- Job: on a mask aligner's microscope bridge, this part passes the push of an overrunning ball bush to a buffer spring. It also holds the spring preloaded on its shaft.
- All positions are measured along the shaft from its front end.
- Shaft: 20 mm, hardened and ground. The part must slide on it.
- Spring: 27 mm outside, 22 mm inside. It ends at 50 mm and pushes rearward with 37 N, rising by 4.65 N/mm.
- Circlip: from 54 to 55.2 mm. It stops the part, and its lugs reach 14 mm from the axis.
- Ball bush: its flat face stops at 68 mm in normal travel. It should meet the part just after that, and never the circlip first.
- Load: at worst one part takes the drive's whole 90 N.
- Room: a wall stands 30 mm from the shaft's axis.
- Clean room, 18 to 24 °C; 100 a year.

The bush has to reach the spring past a circlip, so the part is a cup: a floor between spring and circlip, and a skirt that reaches over the circlip.

I turn it from acetal rod. All its features are round, and acetal slides on the hardened shaft without grease and without scratching it. The 20.2 mm hole leaves 0.1 mm all round.

The floor is 4 mm thick, which fills the space from the spring's end at 50 mm to the circlip at 54 mm. The cup is 17.5 mm long, so its rim stands at 67.5 mm, and the bush meets it 0.5 mm after its normal stop.

The skirt is 30 mm inside, which clears the circlip's lugs by 1 mm, and 34 mm outside. Its rim has π/4 x (34² − 30²) = 201 mm², so 90 N presses with only 0.45 MPa.

The part in OpenSCAD (millimetres):

```openscad
// Buffer cup. The spring holds its floor against the circlip; its skirt reaches past the circlip to the ball bush.
// z = 0 is the floor's face on the spring, 50 mm from the shaft's front end; z points rearward.

$fn = 96;

SHAFT_D = 20;
BUFFER_D = 34;
BUFFER_H = 17.5;
BUFFER_FLOOR = 4;

hole = SHAFT_D + 0.2;
hollow = BUFFER_D - 4;
eps = 0.01;

difference() {
    cylinder(d = BUFFER_D, h = BUFFER_H);
    translate([0, 0, -eps])
        cylinder(d = hole, h = BUFFER_H + 2 * eps);
    translate([0, 0, BUFFER_FLOOR])
        cylinder(d = hollow, h = BUFFER_H - BUFFER_FLOOR + eps);
}
```
